A retaining ring is needed for the wrist bearing of a robot arm: one in each wrist, 60 a year.

1. The bearing, 30 x 55 x 10 mm, sits flush in its housing. Only its outer ring, from 42.7 to 55 mm diameter, may be touched.
2. The housing's face round it is 69 mm across, with six M3 threads evenly spaced on a 62 mm circle. The belt's cover round it is 71 mm wide inside.
3. A turning pulley begins 3 mm above that face. Its hub, 38 mm across, passes through the middle.
4. The hand's load tilts the bearing with up to 21 N m.
5. No rust or loose flakes near the bearing and belt; indoor use.

With 3 mm between housing and pulley, the ring is 2 mm thick and keeps 1 mm clear. Screw heads must not stand out, so the six holes are countersunk; an M3 countersink is 1.7 mm deep and just fits the thickness.

The bore is 49 mm. The ring thus laps 3 mm over the bearing's outer ring, stays well off the inner one, and clears the hub by 5.5 mm all round. Outside it is 70 mm across, and so stands 0.5 mm over the edge of the housing's 69 mm face. A ring that matched the face would be too small for the countersinks: 6.72 mm wide on the 62 mm circle, they would leave a rim of only 0.14 mm, which can tear into slivers beside the belt. At 70 mm the rim is 0.64 mm, and the belt's cover is still 0.5 mm away.

The tilt of 21 N m across 55 mm is about 380 N at the edge, which is little for six M3 screws.

A flat ring like this is laser-cut from sheet. Stainless 304 needs no coating that could flake into the bearing, and tumbling takes off the burrs.

The part in build123d (millimetres):

```python
"""Bearing clamp."""

import math
from functools import cache
from build123d import *

CLEAR = {2: 2.4, 2.5: 2.9, 3: 3.4, 4: 4.5, 5: 5.5, 6: 6.6, 8: 9, 10: 11}
COVER_SCREW, COUNTERSINK = 3, 1.12  # a countersink's radius, over the screw's diameter
BOLTS = 6
CLAMP_D = (49, 70)  # the outside leaves a rim of 0.64 beside the countersinks
CLAMP_PCD = 62
CLAMP = 2
ADD = Mode.ADD
CUT = Mode.SUBTRACT


def circle_of(pcd, count=BOLTS, start=0):
    return [(pcd / 2 * math.cos(a), pcd / 2 * math.sin(a)) for a in (math.radians(start + k * 360 / count) for k in range(count))]


def belt(discs, inset=0):
    """The face inside a belt that runs anticlockwise round discs (u, v, radius)."""
    discs = [(Vector(u, v), r - inset) for u, v, r in discs]
    runs = [math.atan2((b - a).Y, (b - a).X) + math.asin((p - q) / (b - a).length) for (a, p), (b, q) in zip(discs, discs[1:] + discs[:1])]
    edges = []
    for k, (centre, r) in enumerate(discs):
        def rim(angle, centre=centre, r=r):
            return centre + Vector(math.sin(angle), -math.cos(angle)) * r
        turn = (runs[k] - runs[k - 1]) % math.tau - (math.tau if r < 0 else 0)
        if r:
            edges.append(Edge.make_three_point_arc(rim(runs[k - 1]), rim(runs[k - 1] + turn / 2), rim(runs[k])))
        edges.append(Edge.make_line(rim(runs[k]), rim(runs[k], *discs[(k + 1) % len(discs)])))
    return Face(Wire(edges))


def outline(points, inset=0):
    """The face inside a polygon of corners (u, v) or (u, v, radius)."""
    if sum(a[0] * b[1] - a[1] * b[0] for a, b in zip(points, points[1:] + points[:1])) < 0:
        points = points[::-1]
    discs = []
    for before, here, after in zip(points[-1:] + points, points, points[1:] + points[:1]):
        a, b = (Vector(*here[:2]) - Vector(*before[:2])).normalized(), (Vector(*after[:2]) - Vector(*here[:2])).normalized()
        way = math.copysign(1, a.cross(b).Z)
        r = way * max(here[2] - way * inset, 0.5) if len(here) > 2 else 0
        centre = Vector(*here[:2]) + Vector(-a.Y - b.Y, a.X + b.X) * ((r + inset) / (1 + a.dot(b)))
        discs.append((centre.X, centre.Y, r))
    return belt(discs)


def spin(section, places=(Location(),), mode=ADD):
    """Revolves a section of corners (radius, z) about the z axis of each place."""
    solid = Solid.revolve(Plane.XZ * outline(section), 360, Axis.Z)
    return add([place * solid for place in places], mode=mode)


def tube(bore, d, z0, z1):
    return [(bore / 2, z0), (d / 2, z0), (d / 2, z1), (bore / 2, z1)]


def on(frame, points, z=0):
    return [frame * Pos(u, v, z) for u, v in points]


def countersunk(places, m, depth):
    spin([(0, 0), (0, -depth), (CLEAR[m] / 2, -depth), (CLEAR[m] / 2, CLEAR[m] / 2 - COUNTERSINK * m), (COUNTERSINK * m, 0)], places, CUT)


@cache
def make_bearing_clamp():
    """Holds the wrist bearing's outer ring against its shoulder."""
    with BuildPart() as clamp:
        spin(tube(*CLAMP_D, 0, CLAMP))
        countersunk(on(Pos(), circle_of(CLAMP_PCD), CLAMP), COVER_SCREW, CLAMP)
    return clamp.part


result = make_bearing_clamp()
```
